Oil must not leak where a conductor leaves the top of a porcelain bushing on a transformer.

- The conductor is a smooth round stem of 12 mm.
- The porcelain has a conical seat round it: 24 mm across at the top face, 18 mm across 6 mm further down, then a flat ledge in to a 14 mm bore. The top face is 40 mm across, with its edge rounded by 2 mm, so 36 mm of it are flat.
- A porcelain cap with a flat face is drawn down by a nut until it is 1 mm above the top face.
- Mineral oil below, at up to 0.17 bar and 102 °C; rain above; air down to -25 °C.
- Fired porcelain varies, so the seal must follow an uneven seat.
- 3,000 seals a year are needed.

The seal has to press on two surfaces at once, the stem and the porcelain, from a single downward push. A cone does that: the cap drives it into the seat, and the seat forces it inward against the stem.

Nitrile rubber stands the mineral oil, and at this size it is moulded. The bore is 12 mm, the stem's own size. The lower 6 mm copy the seat, from 18 to 24 mm. Above that the rubber goes on to a free height of 8.5 mm. The cap leaves only 6 + 1 = 7 mm, so the rubber is squeezed by 1.5 mm, or 18%, enough to take up an uneven seat.

The top narrows again to 22 mm, which gives the rubber somewhere to go at first. The rest spreads over the porcelain's top face to about 33 mm at most, within its flat 36 mm. The mould parts at the widest diameter, so the piece comes out of both halves freely.

The model, in build123d:

```python
"""Stem seal, at its free height. z = 0 is its small end, on the seat's ledge; the porcelain's top face is at z = 6."""

from build123d import *

STEM = 12  # the stem's smooth part
CONE_D = 24  # rubber cone round each stem
CONE_TIP_D = {12: 18, 16: 20}  # its small end, by the stem's diameter; 18 here
CONE_H = 6
CONE_FREE = 8.5


def outline(points, plane=Plane.XY):
    """A closed sketch through the points; a third number rounds that corner."""
    with BuildSketch(plane) as sketch:
        with BuildLine():
            Polyline([point[:2] for point in points], close=True)
        make_face()
        for u, v, *radius in points:
            if radius:
                fillet(sketch.vertices().sort_by_distance((u, v, 0))[0], radius[0])
    return sketch.sketch


shank = STEM

with BuildPart() as piece:
    revolve(outline([(shank / 2, 0), (CONE_TIP_D[shank] / 2, 0), (CONE_D / 2, CONE_H), (CONE_D / 2 - 1, CONE_FREE), (shank / 2, CONE_FREE)], Plane.XZ))

result = piece.part
```
